Where a quadcopter's nylon landing leg is bolted to its metal hinge, two M4 cap screws with 7 mm heads pull through a nylon wall only 4.5 mm thick. This part lies under the heads and protects the nylon. The leg offers a flat pad 37 mm long and 16 wide; from the pad's upper edge the screws stand 8 and 28 mm down, on its centre line. A landing at three times the aircraft's weight tries to lever the leg off, and pulls the upper screw with about 640 N. It is outdoors and in view. Make 80 a year.

A bare M4 head bears on about 23 mm² of nylon, so 640 N would press it with 28 MPa, and nylon creeps under that. One plate under both heads brings it down to about 3 MPa over half its area.

It is a flat piece of 6061-T6, cut from sheet and deburred. At 34 x 14 mm it stays at least 1 mm inside the pad all round. A thickness of 2.5 mm keeps it stiff enough to spread the load: at the upper hole, its weakest section, it bends with about 110 MPa, under half the alloy's yield. The holes are 4.5 mm, 20 mm apart, and the corners are rounded to 3 mm.

The model, in build123d:

```python
"""Leg strap. x runs down the leg from the hinge's axis, and the pad's upper edge is at x = 17; the face at z = 2.5 lies on the nylon."""

from build123d import *

Z = Vector(0, 0, 1)
CLEAR = {2: 2.4, 2.5: 2.9, 3: 3.4, 4: 4.5, 5: 5.5}
THIGH_FROM = 17
TONGUE_END = 53
THIGH_SCREWS = (25, 45)
STRAP_T = 2.5
BASE = (Align.CENTER, Align.CENTER, Align.MIN)
CUT = Mode.SUBTRACT


def facing(at, way=Z):
    """A place whose z points along way."""
    return Plane(tuple(at), z_dir=way).location


def post(points, way, d, length, mode=Mode.ADD):
    with Locations(*[facing(p, way) for p in points]):
        Cylinder(d / 2, length, align=BASE, mode=mode)


def drill(points, way, d, depth):
    post(points, way, d, depth, CUT)


def both(v):
    return -v, v


def outline(points, plane=Plane.XY):
    """A polygon; a third number rounds that corner."""
    with BuildSketch() as sketch:
        with BuildLine():
            Polyline(*[p[:2] for p in points], close=True)
        make_face()
        for p in points:
            if len(p) > 2:
                fillet(sketch.vertices().sort_by_distance(p[:2])[0], p[2])
    return plane * sketch.sketch


def rounded_box(x, y, radius, z=0):
    return outline([(x[0], y[0], radius), (x[1], y[0], radius), (x[1], y[1], radius), (x[0], y[1], radius)], Plane.XY.offset(z))


with BuildPart() as strap:
    extrude(rounded_box((THIGH_FROM + 1, TONGUE_END - 1), both(7), 3), STRAP_T, dir=Z)
    drill([(x, 0, 0) for x in THIGH_SCREWS], Z, CLEAR[4], STRAP_T)

result = strap.part
```
